A spring plunger locks the sliding payload plate under a drone's tray. The tray floor is only 3 mm thick, too thin for the plunger's thread, so it needs a mount on top of the floor.

Datum: the plunger's axis at the floor's upper face. The plunger has an M8 x 1 thread, 15 mm long below its collar. Its 4 mm pin stands out 4 mm more and draws back by 4 mm. The payload plate lies from 6 to 10 mm below the datum; the pin must enter it by at least 2.5 mm and clear it when drawn back. The floor has a 9 mm hole there, and two M3 screws 16 mm outboard and 12 mm to either side, which go on into a rail. The battery is 17 mm inboard and the rail's wall 19.5 mm outboard.

A 10 kg payload pushes on the pin fore and aft. 150 a year.

The height decides whether the latch works. With the collar 10 mm above the floor, the pin's tip reaches 10 − 19 = −9 mm, which is 3 mm into the payload plate. Drawn back, it stands at −5 mm and clears the plate by 1 mm. The threaded body also ends there, so the plate slides under it.

That makes a plain block, 30 x 34 x 10 mm, sawn from 6061-T6 flat bar. The M8 x 1 thread gets the full 10 mm. Two 3.4 mm holes take the screws, 24 mm apart, which resist the payload's push along the slide.

The block reaches 19.2 mm outboard, 0.3 mm short of the rail's wall, so the M3 heads rest fully on metal. Inboard it ends 10.8 mm from the plunger, 6.2 mm from the battery.

CAD program (build123d, mm):

```python
"""Plunger holder. The origin is the middle of its underside, 4.2 mm outboard of the plunger's axis; +x is outboard and z = 0 is the floor's upper face.
PLUNGER_AT, TRAY_SCREWS and HOLDER_X are measured from the tray's middle."""

from build123d import *

CLEAR = {3: 3.4, 4: 4.5, 5: 5.5}
TRAY_SCREWS = [(x, y) for x in (-88, 88) for y in (-105, -12, 12, 105)]
PLUNGER_AT = (72, 0)
HOLDER, HOLDER_X = (30, 34, 10), 76.2  # carries the plunger on two of the floor's screws
BASE = (Align.CENTER, Align.CENTER, Align.MIN)
HOLDER_SCREWS = [(x, y) for x, y in TRAY_SCREWS if x > 0 and abs(y) < HOLDER[1] / 2]

with BuildPart() as holder:
    Box(*HOLDER, align=BASE)
    for d, spots in ((8, [PLUNGER_AT]), (CLEAR[3], HOLDER_SCREWS)):
        with Locations(*[(x - HOLDER_X, y) for x, y in spots]):
            Hole(d / 2)

result = holder.part
```
